In an upright slurry pump, the shaft runs in a thrust pair below and a single ball bearing above, all in one 62 mm bore. Something must limit how far the thrust pair's outer rings can lift off their shoulder, without clamping the upper bearing, which has to float as the shaft warms.

Heights are from the shoulder under the thrust pair.

- Thrust pair: outer rings end at 32.
- Upper bearing: outer ring starts at 76. It must be free to move down by 0.3. A fixed stop stands 0.3 above it.
- Outer rings: flat faces from about 54 to 60 in diameter. The balls and seals lie inside that.
- Shaft between the bearings: 37 across, turning at 2,700 rpm.
- Load: the 5 kg rotor thrown upward in handling, about 500 N.
- Output: 30 a year.
- It must slide out by hand for a bearing change.

The gap between the bearings is 76 − 32 = 44 mm. A plain sleeve 43.7 long fills it and leaves exactly the 0.3 mm of float. With the stop above, the pair can lift 0.6 at most. The sleeve's length is the one size that matters, so the part is turned from tube, parted off and faced on both ends, not just sawn.

Outside it is 61.8, which slides in the 62 bore by hand. Inside it is 55, so it touches only the outer rings' faces and keeps away from the seals. The shaft's 37 mm collar turns with 9 mm of room round it.

The wall is 3.4 mm, a section of 624 mm². A shock of 500 N is less than 1 MPa, so strength decides nothing. I use 304 because it can't rust fast in the bore if water ever gets past the seal. Chamfers of 0.5 help it in.

CAD program (CadQuery, mm):

```python
"""Bearing sleeve. z runs up from its lower face, which lies 32 above the shoulder under the thrust pair. THRUST_Z and TOP_BEARING_Z are heights above the floor, with that shoulder at 398."""

import cadquery as cq

PUMP_BEARING, THRUST_Z, TOP_BEARING_Z = (30, 62, 16), 398, 474  # bearings 7206 and 6206
COLLAR_Z = THRUST_Z + 2 * PUMP_BEARING[2]
BEARING_FLOAT = 0.3  # the top bearing floats both ways, between the sleeve and the fixed stop above it
SLEEVE_L = TOP_BEARING_Z - COLLAR_Z - BEARING_FLOAT

result = (
    cq.Workplane("XY")
    .circle(61.8 / 2)
    .circle(55 / 2)
    .extrude(SLEEVE_L)
    .edges("%CIRCLE")
    .chamfer(0.5)
)
```
